Half of a toy robot's torso: it encloses gears and motor and carries the head and one arm. Datum: waist axis, x = 0 at the seam, front -y, z = 0 on the floor's screw seats.

- Floor: 2.4 mm screw hole at x 24.2, y -4.5.
- Motor: axis x 14.5, z 13.1; 20.1 x 15.1 mm can, y 16.2 to 41.2, open to the rear.
- Gearbox lid: edge z 20.75 to 22.15, out to x 25.6.
- Head: 3.8 mm pin on an axis along x at y 9, z 36.8, from x 4.2 to 7.1; it nods 25°. Two sprung shoes in the head rub on the neck's round end, 5 mm from that axis, and hold the pose. Four 0.9 mm leads pass up inside.
- Arm: sleeve, x 34.15 to 40.35, at y -4.5, z 22.8, with sprung flats 4.4 mm apart; it turns by hand. A 2.2 x 5 mm tapping screw with a 6.5 mm head retains it.
- Badge: 20.2 mm wide at the top, 15.7 mm at the bottom, z 17.8 to 28.1, flanged, trapped at the front.
- Right half: 2 mm sockets at (y, z) -26.2, 4.3; -15.2, 27.4; 43.3, 22.4; screw bore at 22.2, 25.6.

Children lift the 330 g robot by its head and drop it 0.75 m. 50,000 a year.

Splitting the torso at its middle lets the two halves close round badge and leads. ABS with 1.5 mm walls stands falls and gives a good visible face.

The rear grows into a box out to y 45.8 for the motor. A shallow recess in the box's side thins the wall to 0.9 mm over 5 x 17 mm: look there first for cracks after a drop test. Two ribs inside stop 0.2 mm behind the can and keep it from sliding back, with a gap between them for its rear bearing. Two more ribs straddle the lid's edge with 0.1 mm of play on each side, which steadies the wall up and down.

The neck is 10 mm deep, with a 3.95 mm eye for the head's pin and an opening at the top for the leads. The arm turns on a 4.6 mm peg, so the sleeve's flats grip it by 0.2 mm and hold the pose. The peg ends at x 40.5, 0.15 mm beyond the sleeve: the retaining screw tightens on the peg and leaves the sleeve free.

Three 2 mm pins align the seam and one screw closes it. A boss 6.6 mm high takes the screw from the floor.

The part in build123d (millimetres):

```python
"""Left torso shell. x and y are the brief's; z = 69.2 here is the brief's z = 0."""

import functools
import math
from build123d import *

DRAFT = 1.0
PIN_DRAFT = 0.6
WALL = 1.5
CLOSE = 0.15  # running fit of the head's pin in its eye, on the diameter
SCREW_HEAD = 4.2
PILOT, SCREW_HOLE = 1.7, 2.4
SEAM_PIN = 2.0
MOTOR_L = 25
MOTOR_Y = 16.2
MOTOR_Z = 82.3
LID_Z = (89.95, 91.35)
TORSO_ROWS = [(66, -30.6, [(15.4, -26.3), (23.8, -18.6), (27.8, -9.2), (28.5, 0), (27.3, 10), (22, 20.2), (12, 27.4), (0, 29.6)]),
              (85, -27.3, [(19, -21.6), (25, -15.5), (28, -8), (28.5, 0), (27.5, 9.5), (23.8, 17.6), (12, 23.6), (0, 24.6)]),
              (101, -22.2, [(22.2, -16.2), (25.7, -12.3), (27.8, -6.8), (28.4, 0), (27.3, 8.5), (23.2, 15), (12, 18), (0, 18.6)])]
TORSO_Z = (69.2, 99.4)
RIM_SLOT = (2.6, 14.8, 70.9)  # in the left shell's front rim: its two ends and its top
PACK, PACK_W = [(14.3, 70, 6), (28.5, 70, 10), (45.8, 74.2, 5), (45.8, 98.2, 5), (14.3, 98.2, 5)], 27.5
PACK_SCREW, PACK_SLOT = (22.2, 94.8), (35, 40.8, 77, 94.8)
TORSO_PINS = [(-26.2, 73.5), (-15.2, 96.6), (43.3, 91.6)]
TORSO_SCREW, TORSO_BOSS_L = (24.2, -4.5), 6.6  # one screw from below holds each shell on the floor
BADGE = [(-7.9, 87.4, 1.5), (0, 86.95), (7.9, 87.4, 1.5), (10.2, 96.85, 0.5), (0, 97.4), (-10.2, 96.85, 0.5)]  # its level edges lean 3 degrees to the seam
NECK = (9, 106)
NECK_R = 5
NECK_W = 7
NECK_PIN = 3.8
SHOULDER, PEG_D, PEG_PIN, PEG_X, JOINT_END = (37.5, -4.5, 92), 7, 4.6, 34, 3


def polar(r, angle):
    return r * math.cos(math.radians(angle)), r * math.sin(math.radians(angle))


def rect(x0, x1, y0, y1, r=0):
    return [(x0, y0, r), (x1, y0, r), (x1, y1, r), (x0, y1, r)]


def outline(corners, inset=0.0, z=0.0):
    """A closed wire through corners (x, y) or (x, y, radius), moved in by inset."""
    points = [Vector(c[0], c[1], z) for c in corners]
    hand = math.copysign(1, sum(a.cross(b).Z for a, b in zip(points, points[1:] + points[:1])))
    arcs = []
    for k, (p, c) in enumerate(zip(points, corners)):
        a, b = (p - points[k - 1]).normalized(), (points[(k + 1) % len(points)] - p).normalized()
        turn = math.atan2(a.cross(b).Z, a.dot(b))
        p = p + Vector(-a.Y - b.Y, a.X + b.X) * (hand * inset / (1 + a.dot(b)))
        r = max(c[2] - inset * hand * math.copysign(1, turn), 0.1) if len(c) > 2 and c[2] else 0
        run = r * math.tan(abs(turn) / 2)
        arcs.append((p - a * run, p + (b - a).normalized() * r * (1 / math.cos(turn / 2) - 1), p + b * run) if r else (p, p))
    edges = []
    for arc, after in zip(arcs, arcs[1:] + arcs[:1]):
        edges += [Edge.make_three_point_arc(*arc)] if len(arc) == 3 else []
        edges.append(Edge.make_line(arc[-1], after[0]))
    return Wire(edges)


def lean(height, draft):
    return abs(height) * math.tan(math.radians(draft))


class Prism(BasePartObject):
    """An outline on a plane, drawn from height z0 to z1 and narrowing by its draft."""

    def __init__(self, corners, z0, z1, on=Plane.XY, draft=DRAFT, inset=0.0, mode=Mode.ADD):
        first = outline(corners, inset, z0)
        solid = Solid.make_loft([first, outline(corners, inset + lean(z1 - z0, draft), z1)], True) if draft else Solid.extrude(Face(first), (0, 0, z1 - z0))
        super().__init__(solid.moved(on.location), mode=mode)


class Turned(BasePartObject):
    """A profile of corners (radius, height) revolved about the plane's normal through at."""

    def __init__(self, profile, at=(0, 0), on=Plane.XY, mode=Mode.ADD):
        solid = Solid.revolve(Face(outline(profile).moved(Plane.XZ.location)), 360, Axis.Z)
        super().__init__(solid.moved(on.location * Pos(*at)), mode=mode)


class Round(Turned):
    """A pin, boss or bore of diameter d at z0 that narrows by its draft toward z1, where tip chamfers it; mouth flares it at z0."""

    def __init__(self, at, d, z0, z1, on=Plane.XY, draft=PIN_DRAFT, tip=0.0, mouth=0.0, mode=Mode.ADD):
        way, end = math.copysign(1, z1 - z0), d / 2 - lean(z1 - z0, draft)
        start = [(d / 2 + mouth, z0), (d / 2, z0 + way * mouth)] if mouth else [(d / 2, z0)]
        finish = [(end, z1 - way * tip), (end - tip, z1)] if tip else [(end, z1)]
        super().__init__([(0, z0), *start, *finish, (0, z1)], at, on, mode)


def curve_inset(points, by):
    """The points of an open curve, moved to its left."""
    out = []
    for k, p in enumerate(points):
        way = sum(((Vector(*b) - Vector(*a)).normalized() for a, b in zip(points[max(k - 1, 0):k + 1], points[max(k - 1, 0) + 1:k + 2])), Vector()).normalized()
        out.append((p[0] - way.Y * by, p[1] + way.X * by))
    return out


CUT, KEEP = Mode.SUBTRACT, Mode.INTERSECT


@functools.cache
def torso_body(inset):
    sections = []
    for z, front, side in TORSO_ROWS:
        half = curve_inset([(-side[0][0], side[0][1]), (0, front), *side, (-side[-2][0], side[-2][1])], inset * 1.03)[1:-1]
        points = [(x, y, z) for x, y in half[1:] + [(-x, y) for x, y in half[-2:0:-1]]]
        sections.append(Wire([Edge.make_three_point_arc(points[-1], (0, half[0][1], z), points[0]), Edge.make_spline(points, parameters=list(range(len(points))))]))
    return Solid.make_loft(sections).moved(Pos(0, 0, -0.2 - inset / 10))


def torso_form(inset, floor=0.0):
    """The left half of torso, backpack and neck, smaller by inset; floor lowers its open underside."""
    (y, z), start = NECK, -1 if inset else 0
    with BuildPart() as pack:
        Prism(PACK, start, PACK_W - inset, Plane.YZ, PIN_DRAFT, inset)
        fillet(pack.faces().sort_by(Axis.X)[-1].edges(), 2.4 - inset)
    with BuildPart() as form:
        add(torso_body(inset))
        Prism(rect(-45, 45, TORSO_Z[0] - floor, TORSO_Z[1] - inset), start, 35, Plane.YZ, PIN_DRAFT, mode=KEEP)
        add(pack.part)
        Prism([(y - NECK_R, 96), (y + NECK_R, 96), (y + NECK_R, z + NECK_R, NECK_R - 0.1), (y - NECK_R, z + NECK_R, NECK_R - 0.1)], start, NECK_W - 2 * inset, Plane.YZ, inset=inset)
    return form.part


def badge_window():
    return Prism(BADGE, 17, 32, Plane.XZ, 0, mode=Mode.PRIVATE)


def wire_way():
    """The opening at the top of the neck."""
    return Prism(rect(NECK[0] - 7, NECK[0] + 7, NECK[1] + 1.6, NECK[1] + 9), -1, 3.6, Plane.YZ, 3, mode=Mode.PRIVATE)


def tied_boss(at, d, x0, x1, toward, within):
    """A boss along x that widens toward the wall at x1, with a rib to the wall beside it, trimmed to the body within."""
    with BuildPart() as boss:
        Round(at, d, x0, x1, Plane.YZ, -0.55)
        Prism(rect(0, 7, -0.5, 0.5), x0 + 0.5, x1, Plane((0, *at), x_dir=(0, *polar(1, toward)), z_dir=(1, 0, 0)), -0.55)
        add(within, mode=KEEP)
    add(boss.part)


@functools.cache
def torso_half():
    """What both shells share, as the left one."""
    (x, y, z), (screw_x, screw_y), foot = SHOULDER, TORSO_SCREW, TORSO_Z[0]
    within, (y0, y1, z0, z1) = torso_form(WALL / 2), PACK_SLOT
    with BuildPart() as shell:
        add(torso_form(0))
        add(torso_form(WALL, 1), mode=CUT)
        add([badge_window(), wire_way()], mode=CUT)
        Round(NECK, NECK_PIN + CLOSE, NECK_W, 3, Plane.YZ, 0, mouth=0.4, mode=CUT)  # the eye for the head's pin
        with BuildPart():  # the boss that is screwed to the floor
            Prism([(screw_x - 2.3, screw_y - 2.2, 2.1), (30, screw_y - 2.4), (30, screw_y + 2.4), (screw_x - 2.3, screw_y + 2.2, 2.1)], foot, foot + TORSO_BOSS_L, draft=0)
            Prism([(20, foot - 1), (30, foot - 1), (30, foot + TORSO_BOSS_L), (20, foot + TORSO_BOSS_L - 0.2)], -10, 10, Plane.XZ, 0, mode=KEEP)
            add(torso_form(WALL / 2, 2), mode=KEEP)
        Round(TORSO_SCREW, PILOT + 0.1, foot, foot + TORSO_BOSS_L - 1, mouth=0.2, mode=CUT)
        Prism(rect(y0, y1, z0, z1, 2), PACK_W + 0.1, PACK_W - 0.6, Plane.YZ, 30, mode=CUT)
        Round((y, z), PEG_D, 27.3, PEG_X, Plane.YZ)
        Round((y, z), PEG_PIN, PEG_X, x + JOINT_END, Plane.YZ, tip=0.3)  # the screw seats on its end, clear of the joint
        Round((y, z), PILOT + 0.1, x + JOINT_END, PEG_X + 0.6, Plane.YZ, mouth=0.2, mode=CUT)
        Round((y, z), 3.8, 26, PEG_X - WALL, Plane.YZ, mode=CUT)
        for dz in (-4.6, 4.6):  # these ribs keep the motor in its cradle
            Prism(rect(MOTOR_Y + MOTOR_L + 0.2, 45, MOTOR_Z + dz - 0.65, MOTOR_Z + dz + 0.65), PACK_W - 1, 9, Plane.YZ, 0.55)
        for at, toward in zip(TORSO_PINS, (180, 90, 0)):
            tied_boss(at, 4.0, 0, 30, toward, within)
    return shell.part


with BuildPart() as shell:
    add(torso_half())
    tied_boss(PACK_SCREW, 6.3, 0, 30, 90, torso_form(WALL / 2))
    Round(PACK_SCREW, SCREW_HEAD + 0.2, WALL, PACK_W + 1, Plane.YZ, -0.55, mode=CUT)
    Round(PACK_SCREW, SCREW_HOLE, WALL, 0, Plane.YZ, mode=CUT)
    for at in TORSO_PINS:
        Round(at, SEAM_PIN, 0, -2.8, Plane.YZ, 0, tip=0.3)
    for z in (LID_Z[0] - 0.75, LID_Z[1] + 0.75):  # straddle the gearbox lid's edge, 0.1 mm clear on each side
        Prism(rect(-1.5, 7, z - 0.65, z + 0.65), 27.4, 23, Plane.YZ)
    Prism(rect(*RIM_SLOT[:2], TORSO_Z[0] - 1, RIM_SLOT[2]), 22, 33, Plane.XZ, 0, mode=CUT)

result = shell.part
```
